At the front of a robot's hand sits the reducer that turns the tool. Its case needs a cap that clamps it down and shields the output seal from coolant spray.

From the hand's front face, the reducer has a flange 80 mm across and 8 thick, then a 61.96 mm body up to 27. Eight M4 screws on a 72 mm circle, the first at 22.5°, pass the cap and the flange into threads 10 deep. The tool flange turns in front at up to 615°/s. It is 60 mm across from height 30 to 33 and 63 mm beyond.

Fitters zero this axis by eye, against a line on the tool flange at 0°, so the cap needs a matching mark. Quantity: 400 a year.

The cap shields the seal with a narrow gap instead of a rubbing part. Its 62 mm bore runs on past the reducer to height 32. There it surrounds the tool flange's 60 mm neck with 1 mm all round and stops 1 mm short of the 63 mm step.

It is a ring turned from 6061-T6, 85 mm at the foot and 83 above. The foot fits over the reducer's flange and stays 0.5 mm off the hand, so the cap presses on the flange alone.

The screw heads bear at height 22. Closed pockets for them would leave only 1.75 mm of wall outside and would hold coolant, so each is milled 7.5 mm wide and open to the rim. A vee line 0.4 mm deep on the front face at 0° is the zero mark.

The part in CadQuery (millimetres):

```python
"""Nose cap."""

import cadquery as cq

LEAD = 0.5  # lead-in chamfer
CLEAR = 4.5  # M4
COUNTERBORE = 7.5
BODY, FLANGE, THICK = 62, 80, 8  # the tool's reducer
CASE_BOLTS_PCD, CASE_BOLTS, CASE_BOLTS_FIRST = 72, 8, 22.5
MARK, MARK_HALF = 0.4, 4  # the tool's axis is zeroed by two engraved lines, this one and the tool flange's
NOSE_CAP_D, NOSE_CAP_LENGTH, NOSE_CAP_GRIP = 85, 32, 22

# Half section: (radius, z)
NOSE_CAP = [
    (NOSE_CAP_D / 2, 0.5),
    (NOSE_CAP_D / 2, 10),
    (NOSE_CAP_D / 2 - 1, 12),
    (NOSE_CAP_D / 2 - 1, NOSE_CAP_LENGTH - 1),
    (NOSE_CAP_D / 2 - 2, NOSE_CAP_LENGTH),
    (BODY / 2, NOSE_CAP_LENGTH),
    (BODY / 2, THICK + LEAD),
    (BODY / 2 + LEAD, THICK),
    (FLANGE / 2 + 0.1, THICK),
    (FLANGE / 2 + 0.1, 0.5 + LEAD),
    (FLANGE / 2 + 0.1 + LEAD, 0.5),
]

# each screw's pocket is open to the rim
FLUTE_RUN = (NOSE_CAP_D - CASE_BOLTS_PCD) / 2
FLUTE_R = (NOSE_CAP_D + CASE_BOLTS_PCD) / 4

cap = (
    cq.Workplane("XZ")
    .polyline(NOSE_CAP)
    .close()
    .revolve(360, (0, 0, 0), (0, 1, 0))
    .copyWorkplane(cq.Workplane("XY", origin=(0, 0, NOSE_CAP_GRIP)))
    .polarArray(CASE_BOLTS_PCD / 2, CASE_BOLTS_FIRST, 360, CASE_BOLTS)
    .circle(CLEAR / 2)
    .cutBlind(THICK - NOSE_CAP_GRIP)
    .polarArray(FLUTE_R, CASE_BOLTS_FIRST, 360, CASE_BOLTS)
    .slot2D(FLUTE_RUN + COUNTERBORE, COUNTERBORE)
    .cutBlind(NOSE_CAP_LENGTH - NOSE_CAP_GRIP)
)

# A 90 degree vee along the face's x
mark_width = 2 * (MARK + LEAD) + 0.05
cap_mark = (
    cq.Workplane("XY", origin=(BODY / 2 + MARK_HALF - 1, 0, NOSE_CAP_LENGTH + LEAD))
    .slot2D(2 * MARK_HALF + mark_width, mark_width)
    .extrude(-MARK - LEAD, taper=45)
)

result = cap.cut(cap_mark)
```
